Inside a small pressure gauge, the tip of a curved tube moves by about 1.6 mm and has to swing a toothed sector. This part connects the two. Heights are from the sector's upper face.

- One pin on the sector, one on the tube's tip: both 2.0 mm in diameter, 10.77 mm apart at zero pressure. Each has a 3.0 mm head, 0.6 mm up.
- The sector's pin sits 3.7 mm from the sector's shaft, and is moved to anywhere from 3 to 4.5 mm to set the gauge's span. That shaft is 2 mm thick and rises beside this part.
- The sector turns the pointer 11 times as far: 270 degrees for 7.9 bar.
- A hairspring always loads the movement one way. Apart from it there is only friction, since a stop takes the tube's overload.
- Both joints turn a little at each pressure change, without oil.
- Dry air inside a closed case, 0 to 52 °C.
- 1,500 a year.

Play in the eyes shows on the dial. With 0.05 mm in each, so 0.1 mm at a 3.7 mm crank, the sector can turn by 1.5 degrees and the pointer by 17, which is 0.5 bar. The hairspring keeps both pins against one side, so this doesn't appear as backlash. Both eyes are still reamed, to 2.05 mm and in one jig, so that they are parallel and their distance of 10.77 mm repeats.

The link is a flat strip with round ends, laser cut from phosphor bronze, which runs on the pins without oil. At 0.5 mm thick it has 0.1 mm of play under the pins' heads and can't jam.

The width of 3.2 mm leaves nearly 0.6 mm of metal round each eye and still covers the 3 mm heads. On the side of the sector's shaft, about 0.9 mm stays free even at full vacuum, where the two come closest. That holds for a crank of 3.7 mm. With the crank set to 3 mm about 0.25 mm is left. A link 3.6 mm wide would leave only about 0.05 mm there, which the play in the eyes and the laser's tolerance can use up, so it could rub on the shaft and hold the pointer back.

The model, in FreeCAD:

```python
"""Link."""

import FreeCAD as App
import Part
from FreeCAD import Vector

PLAY = 0.05
BOURDON_R = 19
BOURDON_X = -3
END_W = 4
LINK_W = 3.2  # clears the sector's shaft even with the crank set to 3
LINK_T = 0.5
LINK_PIN_D = 2
MODULE = 0.3
PINION_TEETH = 9
WHEEL_TEETH = 99
MESH_TURN = 135
CRANK_R = 3.7
CRANK_TURN = 205


def turned(v, angle):
    return App.Rotation(Vector(0, 0, 1), angle).multVec(v)


SECTOR_AT = turned(Vector(-MODULE * (PINION_TEETH + WHEEL_TEETH) / 2, 0, 0), MESH_TURN)
CRANK = turned(Vector(CRANK_R, 0, 0), CRANK_TURN)
CRANK_AT = SECTOR_AT + turned(CRANK, MESH_TURN)
END_AT = Vector(BOURDON_X + BOURDON_R, -END_W / 2, 0)
LINK_L = (END_AT - CRANK_AT).Length

r = LINK_W / 2
outline = Part.Wire([
    Part.LineSegment(Vector(0, -r, 0), Vector(LINK_L, -r, 0)).toShape(),
    Part.Arc(Vector(LINK_L, -r, 0), Vector(LINK_L + r, 0, 0), Vector(LINK_L, r, 0)).toShape(),
    Part.LineSegment(Vector(LINK_L, r, 0), Vector(0, r, 0)).toShape(),
    Part.Arc(Vector(0, r, 0), Vector(-r, 0, 0), Vector(0, -r, 0)).toShape(),
])
link = Part.Face(outline).extrude(Vector(0, 0, LINK_T))
for x in (0, LINK_L):
    link = link.cut(Part.makeCylinder((LINK_PIN_D + PLAY) / 2, LINK_T + 2, Vector(x, 0, -1)))

result = link
Part.show(result)
```
